- Continues an upright wall backwards to a bulkhead, as one side of a lamp's cooling duct. A warm microplate on the other side must get no draught.
- Datum: the deck's top at the wall's rear edge, which is 8 mm thick.
- The bulkhead's face is 113 mm behind the datum; the housing's roof is 83 mm above it. Both are sheet metal, true to 0.5 mm, and are fitted afterwards.
- Two cords cross over the top of this part, 39 and 57 mm behind the datum. They are 3 and 2 mm thick, with their centres 2.5 mm under the roof.
- Light air pressure, warm air, no other load.
- 400 a year, one in each machine.

Two cords must cross a seal, so the seal has to be soft and open at the top. Closed-cell foam does both jobs, and a steel-rule die cuts outline and slits together.

The sheet is 115 x 85 mm, 2 mm more than the space to the bulkhead and to the roof, so that both squeeze it when they are fitted. It is 12 mm thick and stands 2 mm past the 8 mm wall edge on each side, which gives the bond the edge's full width. Only 1 mm more would be too little: the sheet metal can take 0.5 mm of it, and die-cut foam this thick is true only to about 1 mm, so a gap of 0.5 mm could stay open. With 2 mm, at least 0.5 mm of squeeze is left.

The slits are plain cuts, 6 mm deep, and no foam is taken out of them. They take either cord from above, without threading a plug through a hole, and their soft edges close on it. The roof then closes them at the top. Open notches 4 mm wide would leave about 15 and 19 mm² round the cords, and the plate could get a draught through them.

CAD program (build123d, mm):

```python
"""Rear dam, in the machine's coordinates: x across the wall, y backwards, z up. The brief's datum is at y = 305, z = 80; the middle of the wall's thickness is at x = 753."""

import math
from build123d import *

SHEET = 2  # thickness of the housing's roof, whose top is at HOUSING_Z
DECK_Z = 80
WALL_Y = 418
HOUSING_Z = 165
OPTICS_X = 749
OPTICS_T = 8
OPTICS_Y = (200, 305)
DAM_T, DAM_SQUEEZE, DAM_SLIT, DAM_CORDS = 12, 2, (0.2, 6), {"filter wheel": 344, "lamp": 362}  # the slits are drawn 0.2 wide, but the die only parts the foam there
X = Vector(1, 0, 0)
Y = Vector(0, 1, 0)
CUT = Mode.SUBTRACT


def outline(corners):
    """A closed outline through (u, v) or (u, v, radius)."""
    points, edges, ends = [Vector(c[0], c[1]) for c in corners], [], []
    for k, b in enumerate(points):
        r = corners[k][2] if len(corners[k]) > 2 else 0
        u, v = (points[k - 1] - b).normalized(), (points[(k + 1) % len(points)] - b).normalized()
        half = math.radians(u.get_angle(v)) / 2
        ends.append((b + u * r / math.tan(half), b + v * r / math.tan(half)))
        if r:
            edges.append(Edge.make_three_point_arc(ends[-1][0], b + (u + v).normalized() * (r / math.sin(half) - r), ends[-1][1]))
    edges += [Edge.make_line(ends[k - 1][1], ends[k][0]) for k in range(len(ends)) if (ends[k - 1][1] - ends[k][0]).length > 1e-6]
    return Face(Wire(edges))


def oblong(u0, u1, v0, v1, r=0):
    return outline([(u0, v0, r), (u1, v0, r), (u1, v1, r), (u0, v1, r)])


def centred(w, h, r=0, at=(0, 0)):
    return oblong(at[0] - w / 2, at[0] + w / 2, at[1] - h / 2, at[1] + h / 2, r)


def prism(axis, start, end, *sketches, mode=Mode.ADD):
    """Extrudes sketches along an axis; they lie in (y, z), (x, z) or (x, y)."""
    plane = Plane.YZ.offset(start) if axis == X else Plane.XZ.offset(-start) if axis == Y else Plane.XY.offset(start)
    extrude([plane * s for s in sketches], amount=abs(end - start), dir=axis * math.copysign(1, end - start), mode=mode)


left, front, back, top, (w, deep) = OPTICS_X + (OPTICS_T - DAM_T) / 2, OPTICS_Y[1], WALL_Y + DAM_SQUEEZE, HOUSING_Z - SHEET + DAM_SQUEEZE, DAM_SLIT
with BuildPart() as dam:
    prism(X, left, left + DAM_T, oblong(front, back, DECK_Z, top))
    prism(X, left, left + DAM_T, *[centred(w, 2 * deep, at=(y, top)) for y in DAM_CORDS.values()], mode=CUT)

result = dam.part
```
